On our robot's turning column a Ø65 cable conduit loops backward and swings as the arm leans. Beside it stands a servo motor with its plugs, and the two must not touch. We need a guard between them, 300 a year.

Datum: x forward and y sideways from the column's axis, z up from the floor.

- Mounting: two Ø34 iron bosses, faced at y = -23, at x -280, z 496 and x -256, z 468. They can be tapped.
- Conduit: its middle on the side below y = -23, rising from x -58, z 460 past x -122, z 530 to x -236, z 562.
- Motor: 180 square, centred on x -115, y 115, up to z 640. Its nearest lead reaches y = -12.
- A Ø10 gas hose crosses the guard's plane at about x -211, z 476 and must stay clear.

Allow for the loop leaning on any corner with 100 N.

Only 11 mm lies between the bosses' faces and the nearest lead, and everything the guard must do happens in one plane. So it is a flat plate, laser-cut from 6 mm S235, with no bends.

From a tab on the two bosses it widens upward and forward to x -93, z 648, which is nearly 8 mm above the motor. The lower edge of the wide part runs at z 490, so the hose passes under it with about 9 mm to spare.

The far corner hangs about 210 mm from the neck beside the tab, which is 57 mm wide. A push of 100 N there gives 21 N m and about 60 MPa. In 3 mm sheet it would be four times as much, about the yield point of S235. Two M8 screws in Ø9 holes, 37 mm apart, keep it from turning. The corners are rounded to 4 mm, as the conduit rubs past them. That rounds the outline only: the laser leaves the edges across the thickness square and sharp, and they would chafe the conduit. So the outer edges of both faces are rounded to 2 mm too, on an edge-rounding machine after the laser, which leaves 2 mm of flat between them.

The model, in CadQuery:

```python
"""Conduit guard. Keeps the conduit's swinging loop off the servo motor and its plugs.

Drawn lying flat: x is the brief's x, y is the brief's height z, and z runs toward the brief's -y, from the face at y = -17 to the one on the bosses at y = -23.
"""

import cadquery as cq

THICK_SHEET = 6
GUARD = [(-304, 480), (-241, 590), (-92, 650), (-112, 490), (-232, 490), (-242, 452), (-290, 452)]
GUARD_SCREWS = [(-280, 496), (-256, 468)]
EDGE_RADIUS = 2  # on the outer edges of both faces, which the conduit rubs past
CLEARANCE = {3: 3.4, 4: 4.5, 5: 5.5, 6: 6.6, 8: 9, 10: 11, 12: 13.5, 16: 17.5}

plate = (
    cq.Workplane("XY")
    .polyline(GUARD)
    .close()
    .extrude(THICK_SHEET)
    .edges("|Z")
    .fillet(4)
    .faces("|Z")
    .edges()
    .fillet(EDGE_RADIUS)
    .faces(">Z")
    .workplane(origin=(0, 0, 0))
    .pushPoints(GUARD_SCREWS)
    .hole(CLEARANCE[8])
)

result = plate
```
